Each end wall of a long printer hood is screwed to the end of the machine's beam. The part wanted carries those screws.

Positions are from the beam's upper rear edge:
- the beam's rear face is steel, 118 mm high, and can be welded to. Its upper and lower edges are rounded by 8 mm, and it is flat between; heights are from the edge as if it were sharp;
- the hood's end wall stands upright, square to the beam, its inner face 0.8 mm beyond the beam's end;
- two M4 screws come through the wall 27 mm behind the rear face, at 20.8 and 38.8 mm above the edge;
- a rail strip on the beam projects 7 mm behind the rear face, up to 11.8 mm above the edge;
- for service, the rail's ball blocks slide off over the beam's end. They reach 12 mm behind the rear face, from 22 to 54 mm above the edge.

Its share of the hood's weight is at most 150 N: the hood weighs 250 N, its centre of gravity lies about 4 mm behind the beam's rear face, and besides the two end walls only slender posts hold it, 178 mm behind that face. No nut can be held behind the wall. Needed: 200 a year.

The blocks must slide off past the part, and that gives it its shape: a flat hook that starts on the beam below the rail and rises behind the blocks' path. It is laser-cut from 4 mm S235 with no bends and welded edge-on to the beam's rear face, so its flat side faces the hood wall.

The foot meets the flat of the beam over about 53 mm and stops 3 mm below the beam's upper edge, clear of the rail strip. The rising arm begins 15 mm behind the rear face, 3 mm clear of the blocks. It is 24 mm wide with the screws on its middle.

Both holes are tapped M4 through the 4 mm plate, since no nut can be reached. The hood's 150 N acts in the plane of the plate, 27 mm from the weld, and stresses the foot by about 2 MPa, which is little for S235. Corners are rounded by 2 mm for hands and paint.

CAD program (CadQuery, mm):

```python
"""Hood cleat. y points to the rear and z up; the beam's upper rear edge is at y = 18, z = 383.2, and x = 0 is the middle of the plate."""

import cadquery as cq


def row(pitch, count, middle=0):
    return [middle + pitch * (k - (count - 1) / 2) for k in range(count)]


PLATE = 4
BLOCK_W = 60
BEAM_D = 36
BRACKET_Z = 380
CLEAT_SCREWS = [(45, z) for z in row(18, 2, 413)]  # carry the hood's ends on the beam

y, clear = BEAM_D / 2, BLOCK_W / 2 + 3  # the blocks slide off the rail past it
cleat = (
    cq.Workplane("YZ")
    .polyline([(y, 320), (y + 6, 320), (clear + 24, BRACKET_Z - 10), (clear + 24, 432), (clear, 432), (clear, BRACKET_Z), (y, BRACKET_Z)])
    .close()
    .extrude(PLATE / 2, both=True)
    .edges("|X")
    .fillet(2)
    .faces(">X")
    .workplane(origin=(0, 0, 0))
    .pushPoints(CLEAT_SCREWS)
    .hole(4)
)

result = cleat
```
